Please design the lower half of a litter box's base. It carries the whole box on four load cells and houses the electronics. Datum: centre of the base, floor at z = 0, wheels toward -y.

- Cradle above: seam at z = 94, rounded outline 599 x 533. Thirteen screw posts end at z = 101, at (±53, -213), (±181, -174), (±241, ±55), (±200, 156), (±103, 207), (0, 175). It leaves an arch over each side hand grip, up to z = 143.
- Load cells: 34 x 34 x 8, at (±151, ±144.5), turned 45 degrees, seats at z = 19. Each may see 290 N and must stay level for years.
- Bottom plate: 470 x 400, on ten screws, with a 32 mm hole under each cell for its foot.
- Wheel forks: 36 wide, roof at z = 58, axles at (±111.5, -232, 28).
- Main board: 84 x 124, centred on (-165, 0), underside at z = 30; its sounder must be heard.
- Power socket: M8 bush at (-257, -139.5, 71).

One person lifts the box by its sides or tips it by its front. Spilt water must drain. 30,000 a year.

The shell has many recesses and gets wet, so I mould it in PP with a 3 mm wall, and leave the stiffness under the cells to ribs. The underside, with its wheel pockets, grips and plate recess, lies in the cavity.

Each cell sits in a 34.5 mm square pocket with a 25 mm window behind it, so its middle can move and its lead can pass. PP creeps under a steady load. Ribs 11 and 12 mm high therefore cross the deck, and two gussets, 1.7 mm thick at the deck, run over each cell's frame out to the wall, rising to about z = 55 there.

The cradle's screws enter from below through wells 9.4 mm wide at the mouth, which end 3 mm under the posts. A lip 3.5 mm high locates the seam. At the side grips the shell itself rises into the cradle's arch, so a hand lifts on one unbroken piece.

Six slots of 3 x 70 mm under the main board let the sound out and water through. They alone can't drain the whole shell: the trough round the deck lies 13 mm lower, and the ribs close in the deck's middle, so water would stand in both. The trough's floor therefore has nineteen 5 mm holes, so placed that no gusset, wheel pocket or screw well cuts water off from them, and the deck has one more at (0, 40). What falls through the deck lands on the bottom plate, and the feet leave only 0.5 mm round them in their holes, too little for water to run out. I therefore ask the plate's designer for three 5 mm holes: one at (0, 40), under the deck's, and two under the slots, at (-165, ±20). The socket's 8.2 mm hole is drilled, because it lies across the mould's opening.

CAD program (CadQuery, mm):

```python
"""Lower shell."""

import math
import cadquery as cq

WALL = 3.0
DRAFT = 0.6  # degrees on hidden walls, ribs and bosses
SLOPE = math.tan(math.radians(DRAFT))
GAP = 0.3  # at the seams between mouldings
FAR = 400
SIDES = (-1, 1)
PILOT = {2.2: 1.8, 2.9: 2.3, 3.5: 2.8}  # holes for thread-forming screws
CLEAR = {2.2: 2.5, 2.9: 3.2, 3.5: 3.9}


def both(points):
    """Points and their mirror images across x = 0."""
    return [(side * x, y) for x, y in points for side in SIDES]


def polar(radius, angle):
    return radius * math.cos(math.radians(angle)), radius * math.sin(math.radians(angle))


AXIS_Z, SEAM_Z, FLOOR_Z = 298, 94, 6
HALF_WIDTH, HALF_DEPTH, PLAN_POWER = 299.5, 266.5, 2.6
SKIN = [(SEAM_Z, HALF_WIDTH, HALF_DEPTH), (194, 294, 262), (294, 282, 256), (394, 262, 248), (494, 233, 238)]  # z, half width, half depth
BOWL = [(-0.5, 100), (3.5, 77), (12, 52), (24, 28), (35, 12), (46, FLOOR_Z - 1)]  # the lower shell's side: inset, z
LIP = 3.5  # half lap at the seams
GRIP_BACK, GRIP_MOUTH = (250, 73, 131, 27), (304, 92, 139, 40)  # x, half width, top, corner radius
GRIP_DEPTH, GRIP_BAND, GRIP_BLEND = 29, 4, 10
FRONT_GRIP, FRONT_GRIP_Y, FRONT_GRIP_Z = (132, 76), 228, 35
SHELL_SCREWS = both([(53, -213), (181, -174), (241, -55), (241, 55), (200, 156), (103, 207)]) + [(0, 175)]
SCREW_WELL = 9.4
POST_Z = 101
PLATE = [(0, -203), (70, -200), (125, -187), (170, -164), (205, -127), (227, -80), (235, 0), (227, 80), (205, 127), (170, 164), (130, 186),
         (97, 197), (84, 193), (70, 177), (48, 167), (0, 164)]  # half of the bottom plate's outline
PLATE_SCREWS = both([(84, -182), (200, -102), (192, 118), (94, 181)]) + [(-50, -40), (50, 40)]
PLATE_SEAT_Z, DECK_Z = 10.7, 19  # the plate's bosses and the floor over it
FEET = both([(151, -144.5), (151, 144.5)])
CELL = 34
CELL_WINDOW = 25
DECK_RIB_X, DECK_RIB_Y = 110, 108
CELL_RIB_T, CELL_RIB_Y, CELL_RIB_TOP = 2, 16, [(70, 25), (-100, 59)]  # two gussets over each cell's frame; their upper edge: toward the middle, z
WHEEL_X = 111.5
WHEEL_Y = -232
WHEEL_Z = 28
ARCH_W, ARCH_Y, ARCH_Z = 38, -199, 58  # the wheels' pockets: width, front, roof
SPUR_W, SPUR_R = 12.5, 7.5
FORK_SCREWS = both([(8, 27.5)])
JACK_POINT, JACK_BEARING, JACK_BAY, JACK_HOLE = (-257, -139.5, 71), 207, 23, 8.2
MAIN_POINT = (-165, 0, 30)
MAIN_HOLES = both([(37, -57), (37, 57)])
SOUND_SLOT, SOUND_PITCH, SOUND_SLOTS = (3, 70), 9, 6  # in the floor under the main board; they drain it too
DRAIN_D, DECK_DRAIN = 5, (0, 40)  # the deck's middle is closed in by ribs
TROUGH_DRAINS = both([(75, -210), (145, -191), (184, -163), (225, -115), (246, 0), (225, 115), (178, 172), (135, 196), (57, 184)]) + [(0, -214)]  # round the deck


def block(x0, x1, y0, y1, z0, z1):
    """A box between two corners."""
    return cq.Solid.makeBox(abs(x1 - x0), abs(y1 - y0), abs(z1 - z0), cq.Vector(min(x0, x1), min(y0, y1), min(z0, z1)))


def slab(z0, z1):
    return block(-FAR, FAR, -FAR, FAR, z0, z1)


def peg(d, z0, z1, at=(0, 0), draft=DRAFT):
    """A boss or a cored hole: d across at z0, narrowing toward z1."""
    base, way, height = cq.Vector(*at, z0), cq.Vector(0, 0, math.copysign(1, z1 - z0)), abs(z1 - z0)
    if not draft:
        return cq.Solid.makeCylinder(d / 2, height, base, way)
    return cq.Solid.makeCone(d / 2, d / 2 - height * math.tan(math.radians(draft)), height, base, way)


def oblong(width, depth, radius, z=0.0, at=(0, 0)):
    """A rectangle with round corners, as a wire."""
    centres = [cq.Vector(at[0] + sx * (width / 2 - radius), at[1] + sy * (depth / 2 - radius), z) for sx, sy in ((1, 1), (-1, 1), (-1, -1), (1, -1))]
    if radius <= 0:
        return cq.Wire.makePolygon(centres, close=True)
    corners = [[centre + cq.Vector(*polar(radius, 90 * k + turn)) for turn in (0, 45, 90)] for k, centre in enumerate(centres)]
    edges = []
    for corner, following in zip(corners, corners[1:] + corners[:1]):
        edges.append(cq.Edge.makeThreePointArc(*corner))
        if (following[0] - corner[2]).Length > 1e-6:
            edges.append(cq.Edge.makeLine(corner[2], following[0]))
    return cq.Wire.assembleEdges(edges)


def pad(width, depth, z0, z1, at=(0, 0), radius=0.0, draft=DRAFT):
    """A rib, pad or pocket: full size at z0, narrowing toward z1."""
    lean = abs(z1 - z0) * math.tan(math.radians(draft))
    return cq.Solid.makeLoft([oblong(width, depth, radius, z0, at), oblong(width - 2 * lean, depth - 2 * lean, radius and radius - lean, z1, at)], True)


def stadium(size, grow, z0, z1, at=(0, 0), draft=DRAFT):
    return pad(size[0] + 2 * grow, size[1] + 2 * grow, z0, z1, at, size[1] / 2 + grow, draft)


def spline(points, **more):
    return cq.Edge.makeSpline([cq.Vector(*p) for p in points], **more)


def beside(points, distance, closed=False):
    """The points of a curve, moved to its left."""
    path = points + points[:1] if closed else points
    knots = [0.0]
    for p, q in zip(path, path[1:]):
        knots.append(knots[-1] + math.dist(p, q))
    curve = spline(points, periodic=closed, parameters=knots)
    ways = [curve.tangentAt(knot, mode="parameter") for knot in knots[:len(points)]]
    return [(u - way.y * distance, v + way.x * distance) for (u, v), way in zip(points, ways)]


def plan_point(a, b, angle):
    c, s = polar(1, angle)
    r = (abs(c) ** PLAN_POWER + abs(s) ** PLAN_POWER) ** (-1 / PLAN_POWER)
    return a * r * c, b * r * s


def plan(inset, z, a=HALF_WIDTH, b=HALF_DEPTH):
    """The base's rounded outline at one height."""
    points = [(*plan_point(a - inset, b - inset, angle + 45), z) for angle in range(0, 360, 15)]
    return cq.Wire.assembleEdges([spline(points, periodic=True, parameters=list(range(len(points) + 1)))])


def plan_sectors(inset, z):
    """That outline in twelve arcs."""
    outline = plan(inset, z).Edges()[0]._geomAdaptor()
    arcs = []
    for k in range(0, 24, 2):
        points = [(*plan_point(HALF_WIDTH - inset, HALF_DEPTH - inset, 45 + 15 * (k + step)), z) for step in (0, 1, 2)]
        tangents = [cq.Vector(outline.DN(end, 1)) for end in (k, k + 2)]
        arcs.append(spline(points, tangents=tangents, parameters=[0, 1, 2], scale=False))
    return cq.Wire.assembleEdges(arcs)


def band(inset0, z0, inset1, z1):
    return cq.Solid.makeLoft([plan(inset0, z0), plan(inset1, z1)], True)


def skin(inset=0.0):
    return cq.Solid.makeLoft([plan(inset, z - inset / 3, a, b) for z, a, b in SKIN])


JACK = cq.Location(JACK_POINT, (0, 0, 1), JACK_BEARING + 90) * cq.Location((0, 0, 0), (1, 0, 0), 91)
WHEELS = [(side * WHEEL_X, WHEEL_Y, WHEEL_Z) for side in SIDES]
CELLS = [cq.Location((x, y, 0), (0, 0, 1), math.copysign(90, -y) + math.copysign(45, -x * y)) for x, y in FEET]  # x toward the middle


def spots(place, points):
    """Points round a place, seen from above."""
    return [(place[0] + x, place[1] + y) for x, y in points]


def grip(side, grow=0.0):
    """The hand recess in one side, flaring outward."""
    arches = []
    for x, half, top, radius in (GRIP_BACK, GRIP_MOUTH):
        points = [(-half - grow - 2, -10), (half + grow + 2, -10), (half + grow, top + grow), (-half - grow, top + grow)]
        arch = cq.Face.makeFromWires(cq.Wire.makePolygon([cq.Vector(side * x, y, z) for y, z in points], close=True))
        arches.append(arch.fillet2D(radius + grow, [vertex for vertex in arch.Vertices() if vertex.Z > 0]).outerWire())
    recess = cq.Solid.makeLoft(arches, True).cut(band(GRIP_DEPTH + 2 + grow, -20, GRIP_DEPTH - 4 + grow, 160)).clean()
    edges = [edge for edge in recess.Edges() if edge.Center().z > 0 and all(abs(vertex.X) < GRIP_MOUTH[0] - 1 for vertex in edge.Vertices())]
    return recess.fillet(GRIP_BLEND + grow, edges)


def plate_body(grow, z0, z1):
    """The bottom plate's outline, narrowing upward."""
    line = PLATE + [(-x, y) for x, y in PLATE[-2:0:-1]]
    wires = [cq.Wire.assembleEdges([spline([(*p, z) for p in beside(line, SLOPE * (z - z0) - grow, True)], periodic=True)]) for z in (z0, z1)]
    return cq.Solid.makeLoft(wires, True)


def front_grip(grow):
    pocket = pad(FRONT_GRIP[0] + 2 * grow, FRONT_GRIP[1] + 2 * grow, 0, FRONT_GRIP_Z + grow, (0, FRONT_GRIP_Y), 26 + grow, 8)
    return cq.Workplane(obj=pocket).edges(">Z").fillet(10 + grow).val()


def jack_bay(grow):
    """The recess round the power socket, open downward."""
    bay = stadium((90, JACK_BAY + 7), grow, 30, -grow, (JACK_BAY / 2 - 41, 0), 6)
    return bay.rotate(cq.Vector(0, 0, 0), cq.Vector(0, 0, 1), 90).moved(JACK)


def bowl(inset=0.0):
    """The lower shell as a solid, with its recesses, up to the seam."""
    side = spline(beside(BOWL, inset))
    body = cq.Solid.makeLoft([plan_sectors(*side.positionAt(k / 8).toTuple()[:2]) for k in range(9)])
    body = body.intersect(slab(FLOOR_Z + inset, SEAM_Z + inset / 10)).clean()
    for way in SIDES:
        x = way * (WHEEL_X + (ARCH_W + SPUR_W) / 2 - 1)
        spur = pad(SPUR_W + 3 - 2 * inset, 2 * (SPUR_R - inset) + 2, 62, WHEEL_Z - SPUR_R + inset, (x, WHEEL_Y), draft=1.5)
        body = body.fuse(cq.Workplane(obj=spur).edges("<Z").edges("|X").fillet(SPUR_R - 1 - inset).val()).clean()
    body = body.cut(*[pad(ARCH_W + 2 * inset, 100, 0, ARCH_Z + inset, (way * WHEEL_X, ARCH_Y - 50 + inset)) for way in SIDES]).clean()
    return body.cut(plate_body(GAP + inset, 0, DECK_Z + inset), front_grip(inset), jack_bay(inset)).clean()


def cell_ribs(cell):
    """Two gussets from the deck's ribs out to the wall: they keep a load cell's seat level."""
    (inner, _), (outer, top) = CELL_RIB_TOP
    x, y = (math.copysign(1, u) for u in cell.toTuple()[0][:2])
    side = cq.Workplane("XZ").polyline([(inner, FLOOR_Z), *CELL_RIB_TOP, (outer, FLOOR_Z)]).close().extrude(FAR, both=True).val()
    corner = block(x * DECK_RIB_X, x * FAR, y * DECK_RIB_Y, y * FAR, 0, top)
    return [side.intersect(pad(FAR, CELL_RIB_T, FLOOR_Z, top, (0, way * CELL_RIB_Y))).moved(cell).intersect(corner) for way in SIDES]


def at_cells(shape):
    return [shape.moved(cell) for cell in CELLS]


floor = DECK_Z + WALL
board_bosses = spots(MAIN_POINT, MAIN_HOLES)
fork_bosses = [point for wheel in WHEELS for point in spots(wheel, FORK_SCREWS)]

room = bowl(WALL).fuse(band(2.9, SEAM_Z - 2, 2.8, SEAM_Z + LIP + 1)).clean()
room = room.cut(*[grip(side, GRIP_BAND + 0.1) for side in SIDES]).clean()
room = room.cut(*[peg(SCREW_WELL + 4, FLOOR_Z + 1, SEAM_Z + 5, at) for at in SHELL_SCREWS]).clean()
bosses = [peg(6.5, floor - 1, MAIN_POINT[2], at) for at in board_bosses] + [peg(6.5, ARCH_Z + 1, ARCH_Z + 10, at) for at in fork_bosses]
room = room.cut(*bosses).clean()
ribs = [pad(2, 356, floor - 1, floor + 12, (side * DECK_RIB_X, 0)) for side in SIDES] + [pad(410, 2, floor - 1, floor + 11, (0, side * DECK_RIB_Y)) for side in SIDES]
room = room.cut(*ribs, *[rib for cell in CELLS for rib in cell_ribs(cell)]).clean()  # they carry the load cells' seats

shell = bowl().fuse(band(1.6, SEAM_Z - 1, 1.7, SEAM_Z + LIP)).clean()
upper_skin = skin(GAP)
shell = shell.fuse(*[upper_skin.intersect(grip(side, GRIP_BAND)).intersect(slab(SEAM_Z, AXIS_Z)) for side in SIDES]).clean()
shell = shell.cut(room).clean()
shell = shell.cut(*[grip(side) for side in SIDES]).clean()
shell = shell.fuse(*[peg(SCREW_WELL + 2.2, SEAM_Z - 10, POST_Z, at) for at in SHELL_SCREWS]).clean()
shell = shell.cut(*[peg(SCREW_WELL, FLOOR_Z - 1, POST_Z - WALL, at) for at in SHELL_SCREWS]).clean()
shell = shell.fuse(*[peg(6.5, DECK_Z + 1, PLATE_SEAT_Z, at) for at in PLATE_SCREWS]).clean()
shell = shell.fuse(*at_cells(pad(CELL + 4.4, CELL + 4.4, DECK_Z + 1, DECK_Z - 5, radius=6))).clean()
shell = shell.cut(*at_cells(pad(CELL + 0.5, CELL + 0.5, DECK_Z - 6, DECK_Z, radius=4))).clean()
shell = shell.cut(*at_cells(pad(CELL_WINDOW, CELL_WINDOW, DECK_Z - 1, floor + 1, radius=3, draft=0))).clean()

holes = [peg(CLEAR[3.5], POST_Z - 5, POST_Z + 1, at, 0) for at in SHELL_SCREWS] + [peg(PILOT[2.9], PLATE_SEAT_Z, DECK_Z + 0.5, at, 0) for at in PLATE_SCREWS]
holes += [peg(PILOT[2.9], MAIN_POINT[2], floor - 1, at, 0) for at in board_bosses] + [peg(PILOT[2.9], ARCH_Z, ARCH_Z + 8, at, 0) for at in fork_bosses]
holes += [pad(*SOUND_SLOT, DECK_Z, floor, (MAIN_POINT[0] + SOUND_PITCH * (k - (SOUND_SLOTS - 1) / 2), 0), 1, 0) for k in range(SOUND_SLOTS)]
holes += [peg(DRAIN_D, FLOOR_Z - 1, FLOOR_Z + WALL + 1, at, 0) for at in TROUGH_DRAINS] + [peg(DRAIN_D, DECK_Z - 1, floor + 1, DECK_DRAIN, 0)]
holes += [peg(JACK_HOLE, 1, -WALL - 1, draft=0).moved(JACK)]
shell = shell.cut(*holes).clean()

result = cq.Workplane(obj=shell)
```
